A hydraulic rod pulls a toothed rack under a pinion, and so tips a ladle by 120 degrees. 40 racks a year.

All positions count from the pinion's axis, with the ladle upright; the rod is to the rear.

- Pinion above: module 5, 24 teeth, 20 degrees, 40 mm wide.
- Travel: 126 mm to the rear.
- Case: front wall at 163 mm, rear cover at -160. Inside it is 56 mm wide.
- A bronze strip 50 mm wide lies below, its top 100.1 mm under the axis. It backs the rack.
- Rod: 22 mm, its axis 82 mm under the pinion's, with an M16 stud 24 mm long.
- Pull: 28.5 kN. The teeth must work at both ends of travel.
- Greased and closed, beside a hot ladle.

With one tooth carrying the full pull, a 40 mm face sees 28,500 / (40 × 5 × 0.485) = 294 MPa at the root. That calls for 42CrMo4. The rack is sawn from bright flat, its teeth are cut, and then they are induction-hardened. The 0.485 holds only for rounded tooth roots: at a sharp corner the stress is far higher, and hardening can crack it. So both corners of every gap have a radius of 1.9 mm. It starts 5 mm under the pitch line, and the pinion's tips touch the flanks only down to about 4.

It reaches from -30 to 157 mm. About 30 mm of teeth thus lie beyond the pinion's axis at either end of travel, more than the mesh needs. It stays 6 mm off the front wall and 4 off the rear cover.

The back lies 40 mm under the pitch line, 0.1 off the bronze, which takes the teeth's 10 kN of push. Its end edges have 1.5 mm chamfers, so they do not scrape the strip.

The M16 thread is 28 mm deep in the rear end, 22 mm under the pitch line. There it has almost 8 mm of steel up to the tooth roots. The pull alone gives 182 MPa in the stud; near full tilt bending adds to that, which is to be tested.

The model, in build123d:

```python
"""Rack, as it lies with the ladle upright. X points forward along its pitch line, Z up; the origin is 60 mm under the pinion's axis."""

from math import pi, radians, tan
from build123d import *

FORE = (1, 0, 0)
CUT = Mode.SUBTRACT
PITCH = {3: 0.5, 4: 0.7, 5: 0.8, 6: 1, 8: 1.25, 10: 1.5, 12: 1.75, 16: 2, 20: 2.5}
MODULE = 5
FACE = 40
RACK_ENDS = (-30, 157)
RACK_BACK = 40
RACK_ROD = 22


def outline(*points, mode=Mode.ADD):
    Polygon(*points, align=None, mode=mode)


def rect(u0, u1, v0, v1, r=0, mode=Mode.ADD):
    with Locations(((u0 + u1) / 2, (v0 + v1) / 2)):
        RectangleRounded(u1 - u0, v1 - v0, r, mode=mode) if r else Rectangle(u1 - u0, v1 - v0, mode=mode)


def on(point, way, x=None):
    """A place whose Z points that way."""
    return Plane(point, x_dir=x, z_dir=way).location


def peg(d, start, way, length, mode=Mode.ADD):
    with Locations(on(start, way)):
        Cylinder(d / 2, length, align=(Align.CENTER, Align.CENTER, Align.MIN), mode=mode)


def bore(d, start, way, depth):
    peg(d, start, way, depth, CUT)


def blind_thread(d, start, way, depth):
    """A tapped hole whose core is drilled two pitches deeper."""
    bore(d, start, way, depth)
    bore(d - PITCH[d], start, way, depth + 2 * PITCH[d])


PRESSURE_ANGLE = 20
RACK_GAPS, RACK_CHAMFER, RACK_ROOT_R = [k * pi * MODULE for k in range(-2, 11)], 1.5, 1.9

flank = lambda z: pi * MODULE / 4 + z * tan(radians(PRESSURE_ANGLE))
with BuildSketch() as gap:
    outline(*[(s * flank(z), z) for s, z in ((-1, MODULE), (-1, -1.25 * MODULE), (1, -1.25 * MODULE), (1, MODULE))])
    fillet(gap.vertices().group_by(Axis.Y)[0], RACK_ROOT_R)  # a sharp root could crack
with BuildPart() as rack:
    with BuildSketch(Plane.XZ) as side:
        rect(*RACK_ENDS, -RACK_BACK, MODULE)
        chamfer(side.vertices().group_by(Axis.Y)[0], RACK_CHAMFER)
        with Locations(*[(x, 0) for x in RACK_GAPS]):
            add(gap.sketch, mode=CUT)
    extrude(amount=FACE / 2, both=True)
    blind_thread(16, (RACK_ENDS[0], 0, -RACK_ROD), FORE, 28)

result = rack.part
```
